Four of these tie the floor of a drone's battery box to the two cross braces of its landing gear.

- Brace: level carbon tube, 15.95 mm outside.
- Floor: flat sheet, 3 mm thick, its underside 16 mm above the brace's axis. It has two 3.2 mm holes for each of these parts, 11 mm to either side of the brace's axis. The screws come from above, inside the box.
- During assembly the brace must still slide and turn until the legs are in. Then it is fixed from outside.
- Load: a 9 kg battery at 2 g, shared by four, or 44 N each, plus vibration.
- Rain and dirt from below.
- Yearly need: 400.

Since the brace has to move until late and then hold, the part is a slit sleeve with one M3 clamp screw. The sleeve is 22 mm across with a 16 mm bore, so 3 mm of wall closes on the tube without a hole in the carbon. Its clamp lug hangs below, where a key reaches it with the box already in place.

Above, the body widens from 22 to 30 mm and ends in a flat pad, 16 mm over the tube's axis. The pad takes two M3 threads, 22 mm apart. They pass to the sides of the bore and can be full depth. Screws from inside the box therefore need no nuts underneath.

A length of 12 mm along the brace is enough for 44 N and keeps the part light. The profile is milled from 6061 bar and the pad's threads are tapped in a jig. Anodising keeps off the weather.

The part in build123d (millimetres):

```python
"""Saddle."""

from build123d import *

LEAD_IN = 0.5
PITCH = {3: 0.5, 4: 0.7, 5: 0.8, 6: 1, 10: 1}  # ISO metric coarse, and M10 fine
CLEAR = {3: 3.4, 4: 4.5}
TAP_RUN = 3  # drilled depth below a blind thread
CLAMP_W, CLAMP_OUT, CLAMP_SCREW_OUT, CLAMP_FILLET, CLAMP_SPOT = 12, 7.5, 3.5, 5.5, 6
SLIT_W, SAW_D, SAW_OUT = 1.5, 32, 5  # the saw's axis passes SAW_OUT beyond the lug
BRACE_Z, BRACE_D = 265, 16
SADDLE_D = 22
SADDLE_T = 12
SADDLE_W = 30
SADDLE_PAD = 8
SADDLE_SCREW = 11
FLOOR_Z = 281
X, Y, Z = Vector(1, 0, 0), Vector(0, 1, 0), Vector(0, 0, 1)


def drill(at, way, d, depth):
    """A plain hole in the piece being built."""
    add(Solid.make_cylinder(d / 2, depth, Plane(at, z_dir=way)), mode=Mode.SUBTRACT)


def tap(at, way, d, depth):
    """A blind thread with its core hole."""
    drill(at, way, d, depth)
    drill(at, way, d - PITCH[d], depth + TAP_RUN)


def seat(at, way, d, depth):
    """A bore with a lead-in."""
    drill(at, way, d, depth)
    add(Solid.make_cone(d / 2 + LEAD_IN, d / 2, LEAD_IN, Plane(at, z_dir=way)), mode=Mode.SUBTRACT)


def sleeve_outline(d, lug_w=CLAMP_W, reach=None, shoulder=0):
    """A round sleeve with a lug toward -Y, and a square shoulder toward -X if one is given."""
    reach = reach or d / 2 + CLAMP_OUT
    with BuildSketch() as outline:
        Circle(d / 2)
        Rectangle(lug_w, reach, align=(Align.CENTER, Align.MAX))
        if shoulder:
            Rectangle(shoulder, d, align=(Align.MAX, Align.CENTER))
        fillet([v for v in outline.vertices() if abs(abs(v.X) - lug_w / 2) < 0.01 and 0.01 - reach < v.Y < 0], CLAMP_FILLET)
    return outline.sketch


def slit_clamp(mouth, d, screws, slit_end):
    """Slit and M3 screw holes of a sleeve. mouth: its open end, z into the sleeve, the lug toward -y, the heads toward +x."""
    out = d / 2 + CLAMP_OUT + SAW_OUT
    with BuildSketch(Plane(mouth.origin, x_dir=mouth.z_dir, z_dir=-mouth.x_dir)) as slit:
        with Locations(((slit_end - SAW_D) / 2, -out)):
            SlotCenterToCenter(slit_end + SAW_D, SAW_D)
    extrude(slit.sketch, amount=SLIT_W / 2, both=True, mode=Mode.SUBTRACT)
    for along in screws:
        middle = mouth.from_local_coords((0, -d / 2 - CLAMP_SCREW_OUT, along))
        drill(middle, mouth.x_dir, CLEAR[3], CLAMP_W)
        drill(middle + mouth.x_dir * CLAMP_W / 2, mouth.x_dir, CLAMP_SPOT, CLAMP_W)
        drill(middle, -mouth.x_dir, 3, CLAMP_W)


SADDLE_CLAMP = (Plane((-SADDLE_T / 2, 0, 0), x_dir=Y, z_dir=X), SADDLE_D, (SADDLE_T / 2,))

top = FLOOR_Z - BRACE_Z
with BuildPart() as saddle:
    with BuildSketch(SADDLE_CLAMP[0]) as outline:
        add(sleeve_outline(SADDLE_D))
        Polygon((-SADDLE_D / 2, 0), (SADDLE_D / 2, 0), (SADDLE_W / 2, top - SADDLE_PAD), (SADDLE_W / 2, top), (-SADDLE_W / 2, top), (-SADDLE_W / 2, top - SADDLE_PAD), align=None)
    extrude(amount=SADDLE_T)
    seat((-SADDLE_T / 2, 0, 0), X, BRACE_D, SADDLE_T)
    seat((SADDLE_T / 2, 0, 0), -X, BRACE_D, SADDLE_T)
    for side in (-1, 1):
        tap((0, side * SADDLE_SCREW, top), -Z, 3, 6)
    slit_clamp(*SADDLE_CLAMP, SADDLE_T)

result = saddle.part
```
